In the front of a low driverless tractor, one plate carries control electronics on top and two castors below. x is measured from the centre line, y from the plate's inner edge.

- It fills a bay 440 mm wide and 197 mm long, and is welded to the walls around it.
- Castors: middles at x = ±128, y = 98. Each has four M8 x 16 screws on a pattern of 60 (x) by 80 (y), through a 4 mm castor plate.
- Computer: M4 at x = 54 and 178, y = 98. Safety controller: M4 at x = -77 and -175, y = 98.
- Circuit board: M3 at x = 32 and -56, each at y = 39, 98 and 157.
- The electronics cover the castors' screws from above.
- Up to 590 N on a castor. 40 a year.

Nuts for the castors would sit beneath the computer and the controller, out of reach. So every screw goes into a thread in the plate itself, and castors and electronics can be changed independently.

That decides the thickness. An M8 x 16 screw has 12 mm left after the castor's plate. In 15 mm steel all of it is in thread, and its end stays 3 mm below the top face, clear of the electronics. The 590 N load alone would allow a thinner plate, as all four edges are welded.

The deck is a plain rectangle of 440 x 197 mm in S235, which welds easily to the walls. The outline is cut by laser. The eight M8, four M4 and six M3 holes are drilled and tapped in a jig, and go right through, so none needs a depth setting.

The part in CadQuery (millimetres):

```python
"""Control deck. Here y is measured from the tractor's middle: the plate's inner edge is y = 438, and its underside z = 0.

The electronics' places are given in the tractor, turned half round from this plate, so their x and y change sign.
"""

import cadquery as cq

SMALL_CASTOR = (100, 40, 128, 38, (85, 105, 4), (60, 80), 8)  # standard 105 x 85 plate
BODY_END = 643
WALL_X = 220
BULK_T = 8
MID_BULK = 430
END_BULK = BODY_END - BULK_T
DECK_PLATE_T, SMALL_CASTOR_AT = 15, (128, 536)
UNITS = {
    "Computer": ((-116, -536), (110, 104, 35)),
    "Safety controller": ((126, -536), (84, 100, 35)),
}
EAR = 7
BOARD_AT = (12, -536)
BOARD_HOLES = [(x, y) for x in (-44, 44) for y in (-59, 0, 59)]
SIGNS = (-1, 1)


def corners(w, h):
    return [(i * w / 2, j * h / 2) for i in SIGNS for j in SIGNS]


def ear_screws(c, length):
    return [(c[0] + s * (length / 2 + EAR), c[1]) for s in SIGNS]


FLOOR_END_Y = MID_BULK + BULK_T
BOARD_SCREWS = [(BOARD_AT[0] + u, BOARD_AT[1] + v) for u, v in BOARD_HOLES]
unit_holes = [(-x, -y) for at, size in UNITS.values() for x, y in ear_screws(at, size[0])]
board_holes = [(-x, -y) for x, y in BOARD_SCREWS]

castors = [(s * SMALL_CASTOR_AT[0] + u, SMALL_CASTOR_AT[1] + v) for s in SIGNS for u, v in corners(*SMALL_CASTOR[5])]

result = (
    cq.Workplane("XY")
    .moveTo(0, (FLOOR_END_Y + END_BULK) / 2)
    .rect(2 * WALL_X, END_BULK - FLOOR_END_Y)
    .pushPoints(castors)
    .circle(SMALL_CASTOR[6] / 2)
    .pushPoints(unit_holes)
    .circle(4 / 2)
    .pushPoints(board_holes)
    .circle(3 / 2)
    .extrude(DECK_PLATE_T)
)
```
